A small walking robot tips its foot sideways about an axis held by this bracket, which stands on the foot. All sizes run from the foot plate's top, straight below the crossing of the two ankle axes.

- Foot plate: two 3.4 mm holes, 13 mm ahead and 10 mm behind. Their M3 screws come from below, and nothing can hold a loose nut above.
- Roll axis: fore and aft, 29 mm up.
- Idler wheel: face 22.9 mm ahead. Its M3 pivot screw is driven from the front, after the servo case is lowered in, and the 5.7 mm head stands 1.35 mm out of that face. Roll servo's horn: face 20.5 mm behind, looking forward. Each has four M2 threads on a 16 mm circle, upright and level on the wheel, at 45° on the horn, which has a 7.3 mm spigot.
- A servo case fills the space from 16 mm ahead to 16 behind. The horn's screws are driven from the front before it is lowered in.
- The foot's cover leaves an opening 31 mm wide, from 25.4 ahead to 22 behind.
- Moment fore and aft: 1.8 N m. Moment of the horn about the roll axis: 1.8 N m. Needed: 80 a year.

The bracket is a U of 1.5 mm aluminium 5052, cut by laser and folded. Two 4.2 mm holes in its base take M3 clinch nuts, so the foot is screwed on from below.

At 1.8 N m the ears pull and push with 1.8 / 0.0434 = 41 N. The front one stands 10.7 mm from its nut, where 17.8 mm of width is left: 41 × 10.7 / (17.8 × 1.5² / 6) = 66 MPa, far below the yield of 193.

The horn's 1.8 N m twists the base between the rear ear and its nut: 1800 × (3 × 22 + 1.8 × 1.5) / (22² × 1.5²) = 114 MPa of shear, where the sheet yields at 193 / √3 = 111. This is the weak spot, and as drawn it misses the need: the base relies on the foot plate under its edge, and the more so with both moments at their full.

The sheet must be 2 mm thick, folded to an inside radius of 2 mm, with the front ear's inner face kept at 22.9 mm and the rear ear's outer face at 20.5. The shear is then 1800 × (3 × 22 + 1.8 × 2) / (22² × 2²) = 65 MPa. With the other moment's 41 × 9.5 / (17.8 × 2² / 6) = 33 MPa of bending it comes to √(33² + 3 × 65²) = 117, against 193. The rear ear still leaves 2.5 mm before the case for its screws' heads, and the front one 0.5 mm to the cover.

The rear ear stands in the 4.5 mm between case and horn, and is centred by a 7.5 mm hole on the spigot. The front ear reaches 11.5 mm past the axis and takes all four wheel screws; its own 7.5 mm hole passes the pivot screw's head. Since it covers the rear screws entirely, it has four 4.5 mm holes for the driver. It widens from 22 to 28 mm, so that 15.7 mm of metal remains across the row of holes through the axis.

CAD program (FreeCAD, mm):

```python
"""Ankle fork."""

import math
import FreeCAD as App
import Part
from FreeCAD import Vector

T, BEND = 1.5, 1.5  # sheet thickness, inside radius
ROOT = T + BEND  # where a flange's flat begins, above the underside of its base
M2_FREE = 2.4
CLINCH = 4.2  # shank of clinch nuts and standoffs
CASE = 16
FLANGE = 17
HORN = 20.5
HORN_BOLTS = 8
EAR = 11
NOTCH = 7.5
ANKLE = 33
CARRIER = CASE + 1.9  # inner face of the carrier of the front idler
FRONT_EAR, REAR_EAR = CARRIER + T + HORN - FLANGE, HORN - T  # inner faces of the two ears, from the roll axis' crossing with the pitch axis
ACCESS = 4.5  # holes in a front ear, which pass the rear one's screws on their driver
SOLE = 2
FOOT_T = 2
FOOT_BOLTS = ((0, -13), (0, 10))


def cos(a):
    return math.cos(math.radians(a))


def sin(a):
    return math.sin(math.radians(a))


def both(half):
    """A whole outline from its right half."""
    return [*half, *((-x, *rest) for x, *rest in reversed(half) if x)]


def drilled(spots, d):
    return [(x, y, d) for x, y in spots]


def bolts(at=(0, 0), first=45, count=4):
    """Places on a horn's bolt circle."""
    return [(at[0] + HORN_BOLTS * cos(first + 90 * k), at[1] + HORN_BOLTS * sin(first + 90 * k)) for k in range(count)]


def horn_holes(at=(0, 0), first=45):
    return [*drilled(bolts(at, first), M2_FREE), (*at, NOTCH)]


def flange(at, corners, holes):
    """An upward flange with its bend, for a base that lies on z = 0. Its inner face stands at y = at.
    Corners are x, z and perhaps a radius; holes x, z, d."""
    out = math.copysign(1, at)
    points = [Vector(c[0], at, c[1]) for c in corners]
    plate = Part.Face(Part.makePolygon(points + points[:1])).extrude(Vector(0, out * T, 0))
    for x, z, radius in (c for c in corners if len(c) > 2):
        edges = [e for e in plate.Edges if abs(e.CenterOfMass.x - x) < 0.01 and abs(e.CenterOfMass.z - z) < 0.01]
        plate = plate.makeFillet(radius, edges)
    for x, z, d in holes:
        plate = plate.cut(Part.makeCylinder(d / 2, 3 * T, Vector(x, at - out * T, z), Vector(0, out, 0)))

    def on_bend(radius, a):
        return Vector(-EAR, at - out * BEND + out * radius * sin(a), ROOT - radius * cos(a))

    quarter = Part.Wire([
        Part.Arc(on_bend(ROOT, 0), on_bend(ROOT, 45), on_bend(ROOT, 90)).toShape(),
        Part.LineSegment(on_bend(ROOT, 90), on_bend(BEND, 90)).toShape(),
        Part.Arc(on_bend(BEND, 90), on_bend(BEND, 45), on_bend(BEND, 0)).toShape(),
        Part.LineSegment(on_bend(BEND, 0), on_bend(ROOT, 0)).toShape(),
    ])
    return [plate, Part.Face(quarter).extrude(Vector(2 * EAR, 0, 0))]


height = ANKLE - SOLE - FOOT_T
front = flange(
    -FRONT_EAR,
    both([(EAR, ROOT), (EAR, 8), (14, 11, 2), (14, height + 11.5, 2)]),
    [*horn_holes((0, height), 0), *drilled(bolts((0, height)), ACCESS)],
)
rear = flange(REAR_EAR, both([(EAR, ROOT), (EAR, height + EAR, 10)]), horn_holes((0, height)))

fork = Part.makeBox(2 * EAR, FRONT_EAR + REAR_EAR - 2 * BEND, T, Vector(-EAR, BEND - FRONT_EAR, 0))
for x, y in FOOT_BOLTS:
    fork = fork.cut(Part.makeCylinder(CLINCH / 2, 3 * T, Vector(x, y, -T)))
fork = fork.multiFuse(front + rear).removeSplitter()

result = fork
Part.show(result)
```
